This part joins a fixture to the carriage body of a sealed stage, while a still cover strip passes between them. Datum: centre of the body's top; x along the travel.

- Body: neck 25 wide, with M4 threads at x = 0, ±11 and y = ±7.5. Grease port at x = -5, y = 0, with an O-ring round it in a 5.2 mm recess in the body.
- Strip: 34 wide, underside at height 4.5 within x = ±18, back to -1 by x = ±54. Ramps 27 wide lie under it from x = ±17.3 to ±36.
- Side decks at height -1 must stay clear.
- Fixture: M4 at 25 x 42, 4 mm pins at y = ±21. Load 1,460 N down, 320 N along x.
- End pieces: faces at x = ±50, M3 at y = ±20.5, height 4.
- Both sides: funnel nipple with 3 mm shank, and M3 holes for a cam at x = 5.5 and 18.
- At most 55 wide, top at most 14.5 high. 1,000 a year.

The strip crosses right over the body screws, so the plate needs two decks with a tunnel between. An extruded 6061-T6 section gives that directly; milling and drilling do the rest.

It is 100 x 49 x 10 mm, with a tunnel 35 x 3 mm. The lower deck is 33 mm long and ends where the ramps begin. Six countersunk M4 screws hold it, with heads just below its surface. They go in through 9.1 mm holes in the upper deck, each with a 9.5 mm seat for a plug.

Fixture threads and pins lie in the solid sides. Half the load, 730 N, acts 8.5 mm outside the neck. Taking the deck as 33 x 4 mm there, bending is 6,200 / 88 = 70 MPa, well under the alloy's yield of about 240.

A groove 0.5 mm deep fits the neck with 0.04 mm of play and keeps the plate square. A 2 mm cross bore joins both nipples to the grease port.

CAD program (FreeCAD, mm):

```python
"""Carriage plate. A hollow section: the lower deck is screwed to the body, and the strip runs over it through the tunnel.
z = 0 is the plate's underside, 0.5 below the body's top. NECK_TOP and PLATE_Z are heights above the module's base."""

import FreeCAD as App
import Part
from FreeCAD import Vector

PITCH = {2: 0.4, 2.5: 0.45, 3: 0.5, 4: 0.7}
CLEAR = {2: 2.4, 3: 3.4, 4: 4.5}
SINK = {3: 6.72, 4: 8.96}  # ISO 10642: head diameter
EDGE = 0.3
REAM_STOCK, PILOT_BEYOND = 0.2, 0.55
NECK_W = 25
NECK_TOP = 30.5
PLATE_L, PLATE_W, PLATE_T, PLATE_Z = 100, 49, 10, 30
TUNNEL_W, TUNNEL_Z, TUNNEL_H, LOWER_DECK_L, DECK_CORNER = 35, 4.5, 3, 33, 3.5
PILOT_DEEP, PILOT_PLAY = NECK_TOP - PLATE_Z, 0.04
PLUG_D = 9.5
PLUG_T = 1.6
PLUG_PITCH = 11
PLUG_ROWS = 15
PLUG_LEAD = 0.2
ACCESS_D = 9.1
PLUG_SEAT = PLUG_T + PLUG_LEAD  # the plugs end under their lead-ins, so that the load lies on the plate alone
PLUGS = [(k * PLUG_PITCH, s * PLUG_ROWS / 2) for k in (-1, 0, 1) for s in (-1, 1)]
PLATE_SCREW_DROP = 0.05
LOAD_HOLES, LOAD_THREAD, LOAD_PIN_D, LOAD_PIN_DEEP = (25, 42), 6.5, 4, 5  # load face: 4 x M4 and 2 pins 4 H7
SIDE_Z = 2.6
GREASE_X = -5
CAM_HOLES = (5.5, 18)
CAM_THREAD = 4
CAM_SINK = 3.8
NIPPLE_SPOT = 6.5
NIPPLE_DEEP = 2.2
NIPPLE_SHANK = (3, 4)
GALLERY_D = 2
PORT_D = 2.5
END_SCREW_Y, END_SCREW_Z, END_THREAD = 20.5, 4.5, 5.5
UP = Vector(0, 0, 1)
DOWN = Vector(0, 0, -1)
SIDES = (-1, 1)


def tap_drill_depth(size, depth):
    return depth + 1.5 * PITCH[size] + 0.1


def bore(point, direction, d, depth, lead_in=0):
    """A blind hole from the point along the direction."""
    tools = [Part.makeCylinder(d / 2, depth, point, direction)]
    if lead_in:
        tools.append(Part.makeCone(d / 2 + lead_in, d / 2, lead_in, point, direction))
    return tools


def tapped(point, direction, size, depth, lead_in=0):
    """A blind tapped hole from the point along the direction, with its deeper core hole."""
    return (bore(point, direction, size, depth, lead_in)
            + bore(point, direction, size - PITCH[size], tap_drill_depth(size, depth)))


def reamed(point, direction, d, depth, lead_in=0):
    """A blind reamed hole from the point along the direction, with its deeper pilot."""
    return (bore(point, direction, d, depth, lead_in)
            + bore(point, direction, d - REAM_STOCK, depth + PILOT_BEYOND))


def countersunk(point, direction, size, depth):
    return bore(point, direction, CLEAR[size], depth, (SINK[size] - CLEAR[size]) / 2)


x0, y0 = -PLATE_L / 2, PLATE_W / 2
section = Part.makePolygon([Vector(x0, y, z) for y, z in (
    (-y0 + EDGE, 0),
    (y0 - EDGE, 0),
    (y0, EDGE),
    (y0, PLATE_T - EDGE),
    (y0 - EDGE, PLATE_T),
    (-y0 + EDGE, PLATE_T),
    (-y0, PLATE_T - EDGE),
    (-y0, EDGE),
    (-y0 + EDGE, 0),
)])
plate = Part.Face(section).extrude(Vector(PLATE_L, 0, 0))

neck_w = NECK_W + PILOT_PLAY
tools = [
    Part.makeBox(PLATE_L, TUNNEL_W, TUNNEL_H, Vector(x0, -TUNNEL_W / 2, TUNNEL_Z)),
    Part.makeBox(PLATE_L, neck_w, 2 * PILOT_DEEP, Vector(x0, -neck_w / 2, -PILOT_DEEP)),
]

# the lower deck ends where the strip comes up
for s in SIDES:
    x = s * (LOWER_DECK_L + PLATE_L) / 2 - PLATE_L / 2
    opening = Part.makeBox(PLATE_L, TUNNEL_W, TUNNEL_Z, Vector(x, -TUNNEL_W / 2, 0))
    corners = [e for e in opening.Edges if e.BoundBox.ZLength > TUNNEL_Z / 2]
    tools.append(opening.makeFillet(DECK_CORNER, corners))

for x, y in PLUGS:
    top = Vector(x, y, PLATE_T)
    tools += bore(top, DOWN, PLUG_D, PLUG_SEAT, PLUG_LEAD)
    tools += bore(top, DOWN, ACCESS_D, PLATE_T - TUNNEL_Z + PLATE_SCREW_DROP)
    tools += countersunk(Vector(x, y, TUNNEL_Z - PLATE_SCREW_DROP), DOWN, 4, TUNNEL_Z)

for s in SIDES:
    y = s * LOAD_HOLES[1] / 2
    for e in SIDES:
        tools += tapped(Vector(e * LOAD_HOLES[0] / 2, y, PLATE_T), DOWN, 4, LOAD_THREAD)
    tools += reamed(Vector(0, y, PLATE_T), DOWN, LOAD_PIN_D, LOAD_PIN_DEEP, EDGE)

for s in SIDES:
    inward = Vector(0, -s, 0)
    for x in CAM_HOLES:
        tools += tapped(Vector(x, s * PLATE_W / 2, SIDE_Z), inward, 3, CAM_THREAD, (CAM_SINK - 3) / 2)
    grease = Vector(GREASE_X, s * PLATE_W / 2, SIDE_Z)
    tools += bore(grease, inward, NIPPLE_SPOT, NIPPLE_DEEP)
    tools += reamed(grease, inward, NIPPLE_SHANK[0], NIPPLE_DEEP + NIPPLE_SHANK[1] + 0.5)
    tools += bore(grease, inward, GALLERY_D, PLATE_W / 2)
tools += bore(Vector(GREASE_X, 0, PILOT_DEEP), UP, PORT_D, SIDE_Z - PILOT_DEEP)

for e in SIDES:
    for s in SIDES:
        tools += tapped(Vector(e * PLATE_L / 2, s * END_SCREW_Y, END_SCREW_Z), Vector(-e, 0, 0), 3, END_THREAD)

for tool in tools:
    plate = plate.cut(tool)

result = plate.removeSplitter()
Part.show(result)
```
